Under the deck of a syringe pump, a stepper motor on a flat plate has to hang with its axis 30.6 mm below the deck's underside, and this bracket, needed 1,000 times a year, carries that plate. Distances run from the plate's face toward the case's end wall, 30 mm away: four M4 screws come up into the deck at 11 and 22 mm, 20 mm to either side of the motor's axis, two 3 mm key holes at 10 mm and 28.5 mm to either side must stay reachable, and the belt rises through an opening 29 mm wide from 13 to 27 mm. The plate swings on one M4 screw and locks with another, both 13 mm below the motor's axis and 28.5 mm to either side; parts 37 mm wide stand out from it, shift 1.5 mm sideways as it swings and reach 29 mm below the axis, and the belt, 19 mm from the face, pulls with up to 46 N.

The bracket must join plate and deck while leaving the middle free for the drive. I laser-cut it from 2 mm steel DC01, bend it once to an angle and zinc plate it.

The upright is a fork. Its 42 mm gap clears the 37 mm wide parts with their 1.5 mm of swing, and it is open below because those parts hang lower than the legs. The gap runs 2 mm past the bend, so the brake forms two plain strips.

Each leg is 15 mm wide, or 9.6 mm beside its nut's hole. The belt's pull acts 18 mm from the legs' middle, so they see at most 46 × 18 / (2 × 9.6 × 2² / 6) = 65 MPa, which mild steel carries easily.

The flange is 27.5 mm deep and notched 29 mm wide for the belt. The deck screws pass through it, so it needs none of its own, and two 3 mm holes let the key through. M4 nuts are pressed into the legs, because nobody can hold a loose nut there.

The part in build123d (millimetres):

```python
"""Motor bracket. A fork under the deck; the motor's pulley, wheel and sensor pass between its legs."""

from build123d import *

CASE_L = 226
DECK_Z = 74
COVER_T = 2
M4_CLEAR = 4.5
CLINCH_M4_D = 5.4
AXIS_H = 11
ROD_X = 28.5
SEAL_GAP = 0.4
BED_Z = DECK_Z + SEAL_GAP
AXIS_Z = BED_Z + AXIS_H
DRIVE_T = 28
VEE_T = 38
DRIVE_Y, VEE_Y = DRIVE_T - CASE_L / 2, CASE_L / 2 - VEE_T  # inner faces of the two blocks that the deck carries on top, one at each end
SET_SCREW_Y = 5
KEY_HOLE = 3
MOUNT_X = 20
DRIVE_MOUNTS = (6, 17)
BELT_HOLE = (29, 14)
BELT_HOLE_Y = -15
CENTRES = 44
MOTOR_Y = -78
MOTOR_Z = AXIS_Z - CENTRES
MOTOR_W = 42
BRACKET_T, BRACKET_W, BRACKET_TAB, BRACKET_DROP, FORK_ROOT = 2, 72, 27.5, 21, 6
BRACKET_Y, BRACKET_TOP = MOTOR_Y - BRACKET_T, DECK_Z - COVER_T - MOTOR_Z
BRACKET_LINE = [(-BRACKET_TAB, BRACKET_TOP), (0, BRACKET_TOP), (0, -BRACKET_DROP)]
BRACKET_RADII = [2 * BRACKET_T]
BRACKET_NOTCH = DRIVE_Y + BELT_HOLE_Y + BELT_HOLE[1] / 2 - BRACKET_Y
PIVOT_AT = (-28.5, -13)
LOCK_AT = (28.5, -13)
DOWN = (Align.CENTER, Align.CENTER, Align.MAX)
ALONG_X = Rot(0, 90, 0)


def folded(line, radii, t):
    """The section of a folded sheet: one face follows the line, the metal lies to its right."""
    with BuildSketch(Plane.XZ) as section:
        with BuildLine():
            FilletPolyline(*line, radius=radii)
            offset(amount=t, side=Side.RIGHT)
        make_face()
    return section.sketch


DRIVE_SCREWS = [(x, DRIVE_Y - y) for x in (-MOUNT_X, MOUNT_X) for y in DRIVE_MOUNTS]
SET_SCREWS = [(x, y) for y in (DRIVE_Y - SET_SCREW_Y, VEE_Y + SET_SCREW_Y) for x in (-ROD_X, ROD_X)]

with BuildPart() as bracket:
    extrude(folded(BRACKET_LINE, BRACKET_RADII, BRACKET_T), BRACKET_W / 2, both=True)
    with Locations((0, 0, BRACKET_TOP)):
        Box(2 * FORK_ROOT, MOTOR_W, BRACKET_TOP + BRACKET_DROP, align=DOWN, mode=Mode.SUBTRACT)
    with BuildSketch(Plane.XY.offset(BRACKET_TOP)):
        with Locations((BRACKET_NOTCH, 0)):
            Rectangle(BRACKET_TAB, BELT_HOLE[0], align=(Align.MAX, Align.CENTER))
        with Locations(*[(y - BRACKET_Y, x) for x, y in DRIVE_SCREWS]):
            Circle(M4_CLEAR / 2)
        with Locations(*[(y - BRACKET_Y, x) for x, y in SET_SCREWS[:2]]):
            Circle(KEY_HOLE / 2)
    extrude(amount=-BRACKET_T, mode=Mode.SUBTRACT)
    with Locations(*[Pos(0, *at) * ALONG_X for at in (PIVOT_AT, LOCK_AT)]):
        Hole(CLINCH_M4_D / 2, BRACKET_T)

result = bracket.part
```
